Needed: 2,000 lids a year, one for the high-current box of each spraying drone. The box holds bare copper at 66.6 V and gets splashed, so the lid must insulate, resist fire and shed water.

Measure from the lid's underside, z up, with the origin of x and y as on the box.
- The box's rim lies 2 mm below. Its outside runs from x -38.5 to 71 and y ±57.5, with corners of about 5 mm.
- At both y ends the rim is open from x -25 to 30, where the cables leave. In each gap a foam block, 5 mm thick and 43.5 mm high, stands at y ±53, level with the rim. The highest cables pass 5.8 mm below the underside.
- Four posts, 6 mm wide and level with the underside, stand at x -33.5 and 66, y ±52.5. They are cored for 2.9 mm tapping screws.
- A battery socket of 24 × 76 mm, corners 4 mm, comes up through the lid at x 56, y 0.
- A 3 mm foam liner is glued underneath and seals on rim, foam blocks and socket.
- A cover leaves 7.5 mm above the underside, screw heads included.

The liner does the sealing, so the lid has to press it flat and keep water from running at the joint. It is moulded in the flame-retardant glass-filled nylon that bare copper calls for.

The plate is 2.5 mm thick. With screw heads of 2.4 mm it uses 4.9 of the 7.5 mm under the cover. A skirt 1.9 mm thick hangs 4 mm down, so it overlaps the rim by 2 mm and drips fall outside. It clears the rim by about 0.35 mm a side, and ends 1.8 mm above the highest cables.

The socket's opening is 0.4 mm larger all round; the liner closes that gap. Screw holes are 3.2 mm. The posts stop the plate, so on the rim the foam is squeezed by 1 mm, a third, however hard the screws are driven. Over the cables the foam blocks share that 1 mm. With like foam that is 1 / (3 + 43.5), or about 2%, so the liner hardly presses there. A hose test should look first at these two joints. The screws are 105 mm apart across the box, so the middle of those edges comes next.

The part in CadQuery (millimetres):

```python
"""Power lid. Origin under its plate."""

import cadquery as cq

TRUSS_X = -43
CROSS_X = 368
SOCKET_AT = -355
SOCKET_PLAN = (24, 76)
BOX_X = (-39, 71.5)
BOX_Y = 58
BOX_SCREWS = [(x, y) for x in (-33.5, 66) for y in (-52.5, 52.5)]
BOX_LID_T = 2.5
LID_SKIRT = 4


def oblong(length, width, r, x=0, y=0):
    return cq.Sketch().push([(x, y)]).rect(length, width).reset().vertices().fillet(r).reset()


def socket_plan(grow, x=0):
    return oblong(SOCKET_PLAN[0] + 2 * grow, SOCKET_PLAN[1] + 2 * grow, 4 + grow, x)


TOWER_X = SOCKET_AT - TRUSS_X + CROSS_X


def box_plan(grow=0):
    length = BOX_X[1] - BOX_X[0] + 2 * grow
    return oblong(length, 2 * (BOX_Y + grow), 5 + grow, sum(BOX_X) / 2)


skirt_plane = cq.Workplane("XY", origin=(0, 0, -LID_SKIRT))

lid = skirt_plane.placeSketch(box_plan(1.8)).extrude(LID_SKIRT + BOX_LID_T, taper=1)
cavity = skirt_plane.placeSketch(box_plan(-0.1)).extrude(LID_SKIRT, taper=1)
socket = cq.Workplane("XY").placeSketch(socket_plan(0.4, TOWER_X)).extrude(BOX_LID_T)
screws = cq.Workplane("XY").pushPoints(BOX_SCREWS).circle(3.2 / 2).extrude(BOX_LID_T)

result = lid.cut(cavity).cut(socket).cut(screws)
```
